The frame of an indoor linear motor stage, 1,144 mm long and under 10 kg, bolts to a bed by M8 screws from below (x ±40 mm, ten a row at 120 mm pitch) and two 6 mm centreline pins, 960 mm apart. Above the bed (z 0) it carries two 15 mm rails, 1,108 mm long, at x ±48, z 25, on M4 screws every 60 mm; 63.5 mm magnet plates at z 9, on M3 screws at x ±27.5 every 36 mm; end plates at z 25, pushed outward with 5.6 kN, on two M8 at x ±48, 9 mm from the end; and a 10 x 1.5 mm scale at z 37, facing outward at x −70.5. Switches clamp anywhere along the +x side by M3 flat nuts at z 7.5, the carriage passes at z 50.5, and 400 are built a year. The motor runs on 230 V, so the black anodised frame is earthed: an M4 screw holds the earth lead's ring terminal against bare metal on the −x side, at z 18 and 72 mm from the +y end.

Rails, magnets, scale and switches need the same section along the whole length, so this is an aluminium 6063-T6 extrusion, sawn, then milled on its underside and seats. About 2,600 mm² × 1,144 mm × 2.7 g/cm³ is 8 kg; steel would weigh 23 kg.

The 65 mm trough leaves 0.75 mm each side of the magnet plates. Its 9 mm floor takes M3 holes drilled 7.5 mm deep without breaking through. The solid ledges, 25 mm high, have room for the end plates' M8 threads, 14 mm deep.

Each rail lies against a 3 mm shoulder, which keeps the two parallel. The shoulders are cut away for 18 mm at each end, where the end plates sit. The 4 mm walls stop at 49 mm, 1.5 mm below the carriage. A land raised 0.5 mm lets the scale lie flush with 3 mm of wall behind it. The switches' flat nuts slide in a T-slot.

The part in CadQuery (millimetres):

```python
"""Base."""

import cadquery as cq

LENGTH, WIDTH = 1150, 140
CORE_DRILL = {3: 2.5, 4: 3.3, 5: 4.2, 6: 5.0, 8: 6.8}
PITCH = {3: 0.5, 4: 0.7, 5: 0.8, 6: 1.0, 8: 1.25}
RUN_OUT = 3  # pitches of core hole beyond a blind thread
END_FLANGE = 3
BASE_L, BASE_H, WALL, EDGE = LENGTH - 2 * END_FLANGE, 49, 4, 0.8
GROOVE_Z, GROOVE_MOUTH, GROOVE_W, GROOVE_LIP, GROOVE_DEEP = 7.5, 5.2, 8.4, 1.8, 6.3
FLOOR, TROUGH, SEAT_Z, SEAT_W, SHOULDER, RELIEF = 9, 65, 25, 17, 3, 1
BED_HOLES = [(x, 120 * (i - 4.5)) for x in (-40, 40) for i in range(10)]  # M8 from below
BED_TAP = 12
BED_DOWEL, BED_DOWELS = 6, [(0, -480), (0, 480)]  # reamed in line with the rail shoulders
BASE_EARTH_AT, EARTH_TAP = (-WIDTH / 2, 500, 18), 8  # M4, masked from the anodising
RAIL_X = 48
RAIL_L = 1108
RAIL_W = 15
RAIL_YS = [60 * i for i in range(-9, 10)]
RAIL_HOLES = [(x, y) for x in (-RAIL_X, RAIL_X) for y in RAIL_YS]
RAIL_TAP = 8
POLE, POLES, PLATES = 18, 12, 5
TRACK_YS = [POLE * POLES * (i - (PLATES - 1) / 2) for i in range(PLATES)]
MAGNET_YS = [POLE * (i - (POLES - 1) / 2) for i in range(POLES)]
TRACK_PATTERN = [(x, y) for x in (-27.5, 27.5) for y in MAGNET_YS[::2]]  # beside the north poles, so a plate fits one way round
TRACK_HOLES = [(x, y + v) for y in TRACK_YS for x, v in TRACK_PATTERN]
TRACK_TAP = 6
SCALE_W = 10
SCALE_T = 1.5
SCALE_Z = 37
SCALE_SINK = 1
LAND_H, LAND_LIP = SCALE_T - SCALE_SINK, 3  # the scale lies flush in a groove of a milled land
SCALE_LOW, SCALE_HIGH = SCALE_Z - SCALE_W / 2, SCALE_Z + SCALE_W / 2 + 0.4
SCALE_X = SCALE_SINK - WIDTH / 2
FOOT_Y = 12
FOOT_TAP = 14
FOOT_HOLES = [(x, s * (LENGTH / 2 - FOOT_Y)) for s in (-1, 1) for x in (-RAIL_X, RAIL_X)]


def tap(body, face, places, size, depth):
    return (
        body.copyWorkplane(face)
        .pushPoints(places)
        .cboreHole(CORE_DRILL[size], size, depth, depth + RUN_OUT * PITCH[size])
    )


def groove_outline():
    """The side groove, from its lower lip round to its upper lip."""
    x = WIDTH / 2
    lower = [(x, GROOVE_MOUTH), (x - GROOVE_LIP, GROOVE_MOUTH), (x - GROOVE_LIP, GROOVE_W), (x - GROOVE_DEEP, GROOVE_W)]
    return [(u, GROOVE_Z - w / 2) for u, w in lower] + [(u, GROOVE_Z + w / 2) for u, w in reversed(lower)]


def base_outline():
    """The base's section."""
    x, datum, trough = WIDTH / 2, RAIL_X - RAIL_W / 2, TROUGH / 2
    foot = [(x - EDGE, 0), (x, EDGE), *groove_outline()]
    wall = [(x, BASE_H), (x - WALL, BASE_H), (x - WALL, SEAT_Z - RELIEF), (datum + SEAT_W, SEAT_Z - RELIEF),
            (datum + SEAT_W, SEAT_Z), (datum, SEAT_Z), (datum, SEAT_Z + SHOULDER),
            (trough, SEAT_Z + SHOULDER), (trough, FLOOR)]
    land, low, high = x + LAND_H, SCALE_LOW - LAND_LIP, SCALE_HIGH + LAND_LIP
    groove = [(land, SCALE_LOW), (-SCALE_X, SCALE_LOW), (-SCALE_X, SCALE_HIGH), (land, SCALE_HIGH)]
    scale_bed = [(x, low), (land, low), *groove, (land, high), (x, high)]
    return foot + wall + [(-u, z) for u, z in reversed(foot + scale_bed + wall)]


underside = cq.Workplane(cq.Plane(origin=(0, 0, 0), xDir=(1, 0, 0), normal=(0, 0, -1)))
floor = cq.Workplane("XY", origin=(0, 0, FLOOR))
seat = cq.Workplane("XY", origin=(0, 0, SEAT_Z))
earth = cq.Workplane("ZY", origin=BASE_EARTH_AT)

base = cq.Workplane("XZ").polyline(base_outline()).close().extrude(BASE_L / 2, both=True)
base = tap(base, underside, BED_HOLES, 8, BED_TAP)
base = base.copyWorkplane(floor).pushPoints(BED_DOWELS).hole(BED_DOWEL, FLOOR)
base = tap(base, seat, RAIL_HOLES, 4, RAIL_TAP)
base = tap(base, floor, TRACK_HOLES, 3, TRACK_TAP)

# seats of the end plates
end_seats = (
    cq.Workplane("XY", origin=(0, 0, SEAT_Z))
    .pushPoints([(0, -BASE_L / 2), (0, BASE_L / 2)])
    .box(2 * RAIL_X, BASE_L - RAIL_L, SHOULDER, centered=(True, True, False))
)
base = base.cut(end_seats)
base = tap(base, seat, FOOT_HOLES, 8, FOOT_TAP)
base = tap(base, earth, [(0, 0)], 4, EARTH_TAP)

result = base
```
